On both long sides of the cabinet, a painted steel post stands between two doors. It needs a facing that looks like the brushed stainless doors and takes the knocks; 80 a year.

Datum: the middle of the post's outer face, which is 50 wide, 40 of it flat between long edges rounded to radius 5, and 548 high. M6 threads are set in it on the centre line, 260 above and below. The door edges are 27 to either side. Above and below, similar facings on the rails begin at 274.5.

It carries no load beyond bumps from shoes and trolleys. It is wiped with detergent, and hands brush its edges when the doors are opened. It must come off with one hand tool.

A flat strip is all it takes. In 1.5 mm brushed 304 it matches the doors, needs no paint that trolleys could chip, and stands detergent.

It measures 547 × 49. That leaves 1 mm to the rail facings and 2.5 to the doors, and keeps its edge 0.5 inside the post's side. As the post's edges are round, the strip still stands 4.5 past the flat on either side, with 2.8 open behind its edge, where a fingertip can feel the back. Corners have a 1 mm radius, and all edges, front and back, are broken by 0.25 and brushed, so that none is sharp.

Two 6.6 mm holes at ±260 take M6 button screws, whose low heads catch little. The post backs the strip over its whole length, so folds or more screws would add nothing. Laser cutting makes outline and holes in one operation.

CAD program (CadQuery, mm):

```python
"""Post trim, drawn lying: x runs up the post, and z = 0 is the back, on the post's outer face."""

import cadquery as cq

CLEARANCE = {3: 3.4, 4: 4.5, 5: 5.5, 6: 6.6, 8: 9, 10: 11, 12: 13.5}
SHEET = 1.5
EDGE_BREAK = 0.25


def pair(size):
    return (-size / 2, size / 2)


DECK_Z = 775
SKIN_T, DECK_T = 2, 10
TUBE = 50
FRAME_LOW, FRAME_TOP = 115, DECK_Z - SKIN_T - DECK_T
FRAME_H = FRAME_TOP - FRAME_LOW
OPENING_H = FRAME_H - 2 * TUBE
POST_TRIM_SCREWS = pair(520)

length = OPENING_H
screws_x = POST_TRIM_SCREWS

result = (
    cq.Workplane("XY")
    .box(length - 1, TUBE - 1, SHEET, centered=(True, True, False))
    .edges("|Z")
    .fillet(1)
    .faces("|Z")
    .edges()
    .chamfer(EDGE_BREAK)
    .faces(">Z")
    .workplane(origin=(0, 0, 0))
    .pushPoints([(x, 0) for x in screws_x])
    .hole(CLEARANCE[6])
)
```
